Design the top and flanks of a driverless carrier's chassis; 50 a year, dry indoor use. Datum: floor at mid-vehicle; x forward, y left, z up.

- Body 1000 wide, top at z 287, 25 clear of the floor, between bulkheads 1492 apart.
- Two beams under the top (y ±255, 60 wide) carry the lift.
- Rails on the top (y ±355) carry deck rests: up to 5 kN each at x -435.
- Wheels: 264 diameter, axles at x ±553, z 132, rims out to y ±484; they come out sideways. Under load the body sinks up to 10 on its springs.
- Right flank: battery door 508 x 186, centred x 0, z 162; hinge screws M3 at x -266, z 99, 117, 207, 225.
- Left flank: charging block 116 x 66 at x 0, z 160; M5 at x ±70.
- Both flanks: M5 screws at x ±50, z 49, into threads in a sensor behind.
- Top: pump, M10 at (-182, ±75) into a plate below; M4 at (-630, -218), (-630, -102), (-495, -40), (-425, -40), (447, -305), (483, -305); 40 mm cable grommets at (-620, -40), (-640, 150).

Top and flanks can be one sheet with two folds, which saves two long welds and needs no tooling. I use 3 mm S235, laser-cut flat and folded with a 3 mm inner radius. The beams take the lift's load and the rails spread that of the deck rests, so the sheet can be thin.

The wheel arches are 300 wide and reach z 269. With the body jacked up and the wheel hanging, that leaves 5 mm over the wheel and 17 at each side, enough to draw it out sideways, and still leaves 12 mm of flat sheet below the fold. Under load the wheel can rise 5 mm past the arch's edge, but its rim runs 13 mm inside the flank and stays 10 mm under the top sheet, so it doesn't rub.

The doorway is 510 x 188, for a 1 mm gap all round the door. The charger's window is 117 x 67, half a millimetre clear a side. Where a screw has no thread behind it, the hole takes a clinch nut: 5.4 mm for M4, 6.4 for M5. The hinge screws are M3, so they thread straight into the sheet. The pump's two holes are 11 mm clearance holes, since its thread lies in the plate below.

The part in build123d (millimetres):

```python
"""Chassis shell."""

from build123d import *

WIDTH = 1000
CHASSIS_L = 1500
CHASSIS_TOP = 287
GROUND_GAP = 25
SHELL_T = 3
BULKHEAD_T = 4
INNER_L = CHASSIS_L - 2 * BULKHEAD_T
ARCH_R, ARCH_TOP = 150, 269
DOOR_W = 510
DOOR_H = 188
DOOR_Z = 162
HINGE_ZS = (108, 216)
HINGE_HOLES = (11, 9)  # from the pin, from the middle
SKIRT_SLOT_X, SKIRT_SCREW_Z = 352, 49
GROMMET_D = 40
GROMMET_YS = (-150, -50, 50, 150)
WELL_GROMMET, RELEASE_GROMMET = (-620, -40), (-640, GROMMET_YS[3])
TAPE_PITCH = 100
CHARGER_PITCH = 140
CHARGER_Z = 160
CHARGER_W = 116
CHARGER_H = 66
EAR = 8
PACK_X = -182
PACK_PITCH = 150
PUMP_BOX, PUMP_BOX_AT = (100, 104, 58, 6, 2), Pos(-630, -160) * Rot(0, 0, 90)
DUCT_AT = (-460, -40)
DUCT_PITCH = 70
LIMIT_PITCH = 36
RAISED_AT = (465, -305)  # limit switch for the raised lift
WELL_HOLES = [*[PUMP_BOX_AT * Pos(side * (PUMP_BOX[0] / 2 + EAR), 0) for side in (-1, 1)], *[Pos(DUCT_AT) * Pos(side * DUCT_PITCH / 2, 0) for side in (-1, 1)]]
LIMIT_HOLES = [Pos(RAISED_AT) * Pos(side * LIMIT_PITCH / 2, 0) for side in (-1, 1)]
WHEEL_X = 553
CLEAR = {3: 3.4, 4: 4.5, 5: 5.5, 6: 6.6, 8: 9, 10: 11}
CLINCH_HOLE = {4: 5.4, 5: 6.4}  # for self-clinching nuts


def bent_section(plane, outside, t):
    """Section of a sheet whose outer face follows these corners anticlockwise; the inner radius is t."""
    points = [Vector(p) for p in outside]
    inward = [(b - a).normalized().rotate(Axis.Z, 90) for a, b in zip(points, points[1:])]
    inside = [p + (m + n) * (t / (1 + m.dot(n))) for p, m, n in zip(points, inward[:1] + inward, inward + inward[-1:])]
    with BuildSketch(plane) as section:
        with BuildLine():
            FilletPolyline(*points, radius=2 * t)
            FilletPolyline(*inside, radius=t)
            Line(points[0], inside[0])
            Line(points[-1], inside[-1])
        make_face()
    return section.sketch


def pair(pitch, at=(0, 0)):
    return [(at[0] - pitch / 2, at[1]), (at[0] + pitch / 2, at[1])]


def hinge_holes(side):
    """(x, z) of the hinge screws in the skirt (-1) or the door (1)."""
    return [(-DOOR_W / 2 + side * HINGE_HOLES[0], z + way * HINGE_HOLES[1]) for z in HINGE_ZS for way in (-1, 1)]


half = WIDTH / 2
with BuildPart() as shell:
    outside = [(half, GROUND_GAP), (half, CHASSIS_TOP), (-half, CHASSIS_TOP), (-half, GROUND_GAP)]
    extrude(bent_section(Plane.YZ, outside, SHELL_T), amount=INNER_L / 2, both=True)
    with BuildSketch(Plane.XZ):  # both skirts
        with Locations(*pair(2 * WHEEL_X, (0, ARCH_TOP - ARCH_R))):
            Circle(ARCH_R)
            Rectangle(2 * ARCH_R, ARCH_TOP, align=(Align.CENTER, Align.MAX))
        with Locations(*pair(2 * SKIRT_SLOT_X, (0, SKIRT_SCREW_Z))):
            SlotOverall(16, 7)
        with Locations(*pair(TAPE_PITCH, (0, SKIRT_SCREW_Z))):
            Circle(CLEAR[5] / 2)
    extrude(amount=half, both=True, mode=Mode.SUBTRACT)
    with BuildSketch(Plane.XZ.offset(half)):  # battery doorway, tapped for the hinges
        with Locations((0, DOOR_Z)):
            RectangleRounded(DOOR_W, DOOR_H, 4)
        with Locations(*hinge_holes(-1)):
            Circle(3 / 2)
    extrude(amount=-SHELL_T, mode=Mode.SUBTRACT)
    with BuildSketch(Plane.XZ.offset(-half)):  # window for the charging contacts
        with Locations((0, CHARGER_Z)):
            RectangleRounded(CHARGER_W + 1, CHARGER_H + 1, 3)
        with Locations(*pair(CHARGER_PITCH, (0, CHARGER_Z))):
            Circle(CLINCH_HOLE[5] / 2)
    extrude(amount=SHELL_T, mode=Mode.SUBTRACT)
    with BuildSketch(Plane.XY.offset(CHASSIS_TOP)):  # holes in the top
        with Locations(WELL_GROMMET, RELEASE_GROMMET):
            Circle(GROMMET_D / 2)
        with Locations(*[(PACK_X, side * PACK_PITCH / 2) for side in (-1, 1)]):
            Circle(CLEAR[10] / 2)
        with Locations(*WELL_HOLES, *LIMIT_HOLES):
            Circle(CLINCH_HOLE[4] / 2)
    extrude(amount=-SHELL_T, mode=Mode.SUBTRACT)

result = shell.part
```
